A power unit of roughly 450 kg is lowered by hoist into a drum, where the fitter can't see its underside. Two locators must bring it into place before it touches its seal.

- They stand upright in a steel deck, in holes 20 mm in diameter and 21.5 mm deep. Oil lies below, so these holes stay blind.
- The unit's base plate is 31.75 mm thick, with a 32 mm hole for each locator.
- Heights above the deck: the seal's top is at 8 mm, and the bolted-down plate's underside at 6.35 mm.
- The unit may swing 12 mm off centre as it arrives.
- The locators stay in place for later exchanges. Sixty a year.

The pin has to catch first, then centre, and only then let the plate meet the seal. Its cone starts 90 mm above the deck with a 4 mm tip, which enters a 32 mm hole up to 14 mm off centre. From 42 mm down it is a full 31.4 mm in diameter, with 0.6 mm of play. The plate is therefore in place well before it reaches the seal at 8 mm.

Below the deck's surface, a 20 mm shank goes 20 mm into the blind hole. It is 0.05 mm oversize, so it presses in and needs no thread or weld over the oil. A 19 mm lead-in starts it straight, and the step up to 31.4 mm stops it at the right depth.

Every surface is round, so it is turned from S355 bar, from both ends, and zinc-plated.

CAD program (FreeCAD, mm):

```python
"""Guide pin. Two stand in the deck, not quite opposite: they centre and clock the power unit before it meets the gasket"""

import FreeCAD as App
import Part
from FreeCAD import Vector

GUIDE_HOLE = 32
GUIDE_SEAT = 20
GUIDE_SUNK = 20
GUIDE_FULL = 42
GUIDE_HIGH = 90


def profile(*points):
    """Half the section of a turned piece, from (diameter, z) points."""
    corners = [Vector(d / 2, 0, z) for d, z in points]
    return Part.Face(Part.makePolygon(corners + corners[:1]))


GUIDE_OUTSIDE = [(GUIDE_SEAT - 1, -GUIDE_SUNK), (GUIDE_SEAT + 0.05, 2 - GUIDE_SUNK), (GUIDE_SEAT + 0.05, 0), (GUIDE_HOLE - 0.6, 0), (GUIDE_HOLE - 0.6, GUIDE_FULL), (4, GUIDE_HIGH)]

pin = profile((0, -GUIDE_SUNK), *GUIDE_OUTSIDE, (0, GUIDE_HIGH)).revolve(Vector(0, 0, 0), Vector(0, 0, 1), 360)

result = pin
Part.show(result)
```
